- Takes the pull on a mains cable just inside a metal housing, so that none reaches the terminals. The cable must stand 60 N.
- Cable: 5 mm round jacket. Its axis runs 6 mm above the housing floor (the datum).
- Floor: two M4 threads, 10 deep, 7.5 mm either side of the cable. Screws: M4x20, button head.
- One piece lies under the cable and an identical one over it; 200 a year.
- Along the cable there are 14 mm free between the wall grommet and the stripped end.
- The jacket may be flattened by about 0.5 mm, not more, however hard the screws are tightened.
- Touches mains wiring if the jacket is damaged. No money for a mould.

Phenolic laminate insulates, doesn't creep much under screws and can be sawn and milled from sheet, so no tooling is needed.

Each piece is 24 x 8 x 6 mm. The 6 mm thickness puts the joint exactly on the cable's axis, and 8 mm fits the free length. Two 4.5 mm holes, 15 mm apart, pass the screws. After 12 mm of clamp they have 8 mm left in the floor.

The groove is cut with a 4.763 mm round form, set slightly off the joint face so that it is 2.25 mm deep. Two pieces closed face to face leave an opening 4.5 mm high. That flattens the jacket by 0.5 mm and takes about 15% off its section. Because the faces meet, further tightening can't crush the cores. The 60 N grip is still to be tested.

The part in CadQuery (millimetres):

```python
"""Cable clamp, the piece under the cable.

z = 0 is the joint face, on the cable's axis and 6 mm above the housing floor.
FLOOR_TOP and CABLE_H are heights above the housing's underside.
"""

import cadquery as cq

FLOOR_TOP = 34
CABLE_H = 40
CLAMP_L = 24
CLAMP_W = 8
CLAMP_T = CABLE_H - FLOOR_TOP
CLAMP_PITCH = 15
CLAMP_GROOVE, CLAMP_GAP = 4.763, 4.5  # the closed clamp takes 15% off the cable's section

groove = (
    cq.Workplane("XZ", origin=(0, 0, (CLAMP_GROOVE - CLAMP_GAP) / 2))
    .circle(CLAMP_GROOVE / 2)
    .extrude(CLAMP_W / 2, both=True)
)

clamp = (
    cq.Workplane("XY")
    .rect(CLAMP_L, CLAMP_W)
    .extrude(-CLAMP_T)
    .cut(groove)
    .pushPoints([(-CLAMP_PITCH / 2, 0), (CLAMP_PITCH / 2, 0)])
    .hole(4.5)
)

result = clamp
```
